An eyepiece needs a sharp round edge to its picture, and something to hold its lenses in; this part does both. Measured down from the shoulder that rests on the microscope's tube, the image lies at 21.6 mm and must be bounded at 20 mm diameter. The lowest lens, 25 mm across with a flat underside that must stay clear over 23 mm, ends at 1.5 mm and must be pressed upward; the eyepiece barrel has a 25.05 mm bore down to 5 mm and an M27 x 0.75 thread from 7 to 14 mm, where it ends. Below 20.5 mm the tube may narrow to 24 mm. Each microscope has two eyepieces, so 20,000 a year are needed.

Both jobs lie on one axis, so one turned sleeve in 6061 does them, anodised black against reflections.

Its M27 thread runs from 13 to 8 mm below the shoulder. Above it a 24.8 mm collar slides into the bore and presses on the lens close to its edge. The collar's 23.2 mm opening leaves the light free.

The image lies well below the barrel's end, so a nose carries the stop down to it. The nose is 23.4 mm outside and passes the tube's 24 mm bore with 0.3 mm all round. Inside it narrows to 21.2 mm.

At the tip a lip closes to exactly 20 mm. Its edge is only 0.3 mm thick and cut away behind, so the whole edge looks sharp. Two 2 mm holes in the nose, 17 mm down, stay clear of the barrel and take a pin key for tightening.

CAD program (FreeCAD, mm):

```python
"""Field stop."""

import FreeCAD as App
import Part
from FreeCAD import Vector

LENS_D = 25
FIELD_M = 27
FIELD_D = 20
LENS_Z, LENS_CLEAR, FIELD_Z = (-1.5, 1, 7, 15), 11.6, -21.6  # edges of the field lens and of the eye lens; their focal plane
NOSE_R, NOSE_HOLE_Z, FIELD_BACK = 11.7, -17, -13  # the field stop reaches down into the tube


def profile(*points):
    """A lathe profile of (r, z); a third number breaks that corner by so much."""
    out = []
    for before, p, after in zip((points[-1], *points), points, (*points[1:], points[0])):
        here = Vector(p[0], 0, p[1])
        if len(p) > 2:
            out += [here + (Vector(q[0], 0, q[1]) - here).normalize() * p[2] for q in (before, after)]
        else:
            out.append(here)
    return out


FIELD_STOP = profile((FIELD_D / 2, FIELD_Z), (NOSE_R, FIELD_Z, 0.3), (NOSE_R, FIELD_BACK), (FIELD_M / 2, FIELD_BACK, 0.5), (FIELD_M / 2, -8, 0.5), (LENS_D / 2 - 0.1, -8),
                     (LENS_D / 2 - 0.1, LENS_Z[0]), (LENS_CLEAR, LENS_Z[0]), (LENS_CLEAR, -8), (10.6, FIELD_BACK), (10.6, FIELD_Z + 1), (FIELD_D / 2, FIELD_Z + 0.3))


def turn(points):
    """Revolves a profile of (r, z)."""
    section = Part.Face(Part.makePolygon([*points, points[0]]))
    return section.revolve(Vector(0, 0, 0), Vector(0, 0, 1), 360)


def radial(angle, r, z, d, depth):
    """A drill that goes in from radius r towards the axis."""
    out = App.Rotation(Vector(0, 0, 1), angle).multVec(Vector(1, 0, 0))
    return Part.makeCylinder(d / 2, depth, out * (r - depth) + Vector(0, 0, z), out)


stop = turn(FIELD_STOP)
stop = stop.cut([radial(a, NOSE_R, NOSE_HOLE_Z, 2, 2) for a in (0, 180)])

result = stop
Part.show(result)
```
